A patrol robot charges by driving over a dock. This part holds its three contact strips under the hull and guides the dock's contacts onto them.

- Datum: the underside of the hull's floor; x along the way of travel, y across.
- The floor has four 4.5 mm holes at x ±40, y ±38, for M4 screws from inside, and three lead holes at x -65, y 0 and ±22. A rubber grommet in each has a lip 9.6 wide and 1.5 high under the floor.
- Strips: copper, 150 x 16 x 3.04 mm with 5 mm corner radii, along x at y 0 and ±22. Each has two countersunk M4 holes at x ±45.
- The dock's sprung tips stand 5 mm below the floor when free, can be pressed down to 25 mm below it, and come from either end.
- 43.8 V, 20 A, outdoors in rain and grit.
- Nothing may hang lower than 25 mm below the floor.
- 200 a year.

The strips need an insulator that tips can slide on and that takes threads. Acetal does all three and soaks up little water. At 200 a year I mill it from plate, without a mould.

The block is 230 x 92 x 14 mm. Each end slopes at 20 degrees down to a 2 mm toe. A tip that stands 5 mm below the floor therefore meets the slope, not an end face. Each ramp takes 12/tan 20° = 33 mm, which leaves 164 mm of flat for the 150 mm strips.

The strips lie flush in pockets 3.04 mm deep with 0.3 mm of room all round, so no edge catches a tip. Between pockets stands a 5.4 mm wall of plastic.

The fixing threads are blind, 9.5 mm deep from the hull side, and lie outside the pockets. None of these four screws reaches the contact face or a strip. The 10 mm lead holes swallow the grommets' lips, so the block sits flat on the floor.

CAD program (FreeCAD, mm):

```python
"""Charging block, drawn upside down: z = 0 lies against the underside of the hull's floor, and z points down to the contact face."""

import FreeCAD as App
import Part
from FreeCAD import Vector

WALL = 3.04
PITCH = {2: 0.4, 2.5: 0.45, 3: 0.5, 4: 0.7, 5: 0.8, 6: 1.0, 8: 1.25, 10: 1.5}


def both(*spots):
    """The spots and their mirror images across the first axis."""
    return [(u, way * v) for u, v in spots for way in (1, -1)]


def corners(u, v):
    return both((u, v), (-u, v))


CHARGE_L = 230
CHARGE_W = 92
CHARGE_H = 14
RAMP_ANGLE = 20
RAMP_TOE = 2
STRIP_L, STRIP_W, STRIP_PITCH, STRIP_SCREW, STRIP_LEAD, CHARGE_LEAD_D = 150, 16, 22, 45, -65, 10
CHARGE_SCREWS = corners(40, 38)


def drill(shape, d, start, end, spots):
    for x, y in spots:
        shape = shape.cut(Part.makeCylinder(d / 2, end - start, Vector(x, y, start)))
    return shape


def tap(shape, size, mouth, end, spots):
    """Blind tapped holes, drilled three pitches deeper than the thread."""
    shape = drill(shape, size, mouth, end, spots)
    return drill(shape, size - PITCH[size], end, end + 3 * PITCH[size], spots)


def rounded(length, width, radius, start, end, at=(0, 0)):
    """A block with rounded upright edges, centred on the spot."""
    block = Part.makeBox(length, width, end - start, Vector(at[0] - length / 2, at[1] - width / 2, start))
    upright = [e for e in block.Edges if e.BoundBox.ZLength > (end - start) / 2]
    return block.makeFillet(radius, upright)


def charging_ramp(way):
    """The space beyond the ramp at one end of the block."""
    space = Part.makeBox(100, CHARGE_W + 20, 20, Vector(-50, -CHARGE_W / 2 - 10, 0))
    space.Placement = App.Placement(
        Vector(way * CHARGE_L / 2, 0, RAMP_TOE), App.Rotation(Vector(0, 1, 0), way * RAMP_ANGLE)
    )
    return space


strips = [k * STRIP_PITCH for k in (-1, 0, 1)]
pad = rounded(CHARGE_L, CHARGE_W, 8, 0, CHARGE_H)
for way in (1, -1):
    pad = pad.cut(charging_ramp(way))
for y in strips:
    pad = pad.cut(rounded(STRIP_L + 0.6, STRIP_W + 0.6, 5.3, CHARGE_H - WALL, CHARGE_H, (0, y)))
pad = tap(pad, 4, 0, 9.5, CHARGE_SCREWS)
pad = drill(pad, 4, 0, CHARGE_H, [(x, y) for x in (-STRIP_SCREW, STRIP_SCREW) for y in strips])
pad = drill(pad, CHARGE_LEAD_D, 0, CHARGE_H, [(STRIP_LEAD, y) for y in strips])

result = pad.removeSplitter()
Part.show(result)
```
